Each boom bar of a lift arm swings on steel pins, and this piece holds the bearings for one pin. The bar is a tube 70 mm wide and 90 mm high with 5 mm walls and 10 mm corner radii. The pin, 25 mm in diameter, crosses it at mid-height. Datum is the bar's middle plane. The ears that hold the pin stand 52 mm to each side of it. Two bought bushes go in, one from each end: 28 mm outside, 16.5 mm long, with a 35 × 1.5 mm flange that runs against the ear. Leave 0.8 mm of total end play. Loads reach 9 kN across the pin and 3.5 kN along it. All pins of a bar must stay parallel. Quantity: 360 a year.

A heavy tube through both side walls carries the pin's load straight into them. I turn it from S355 tube and weld it in.

Its length follows from the ears: 104 − 2 × 1.5 − 0.8 = 100.2 mm. It therefore stands about 15 mm out of the bar on each side, with room for a weld all round.

The flat part of the bar's side is 70 mm high. At 60 mm the sleeve stays clear of the corner radii and loads the two 5 mm walls with 9,000 / (2 × 60 × 5) = 15 N/mm².

Welding pulls bores out of line, and a reamer would only follow them. I therefore turn the bore to 25 mm at first; after welding it is bored to 28 H7 and chamfered, in one jig for the whole bar. The model shows it finished. One bore runs straight through and seats both bushes. The outer edges have 2 mm chamfers, and the bore's have 0.5 mm to lead the bushes in.

The model, in CadQuery:

```python
"""Pivot sleeve."""

import cadquery as cq

SPAN = 104  # between the ears of every pivot
FLOAT = 0.8
SLEEVE_D = 60
BUSH_OD = 28
BUSH_FLANGE_T = 1.5
SLEEVE_L = SPAN - 2 * BUSH_FLANGE_T - FLOAT

result = (
    cq.Workplane("XY")
    .cylinder(SLEEVE_L, SLEEVE_D / 2)
    .edges("%CIRCLE")
    .chamfer(2)
    .faces(">Z")
    .workplane()
    .hole(BUSH_OD)
    .edges(cq.selectors.RadiusNthSelector(0))
    .chamfer(0.5)
)
```
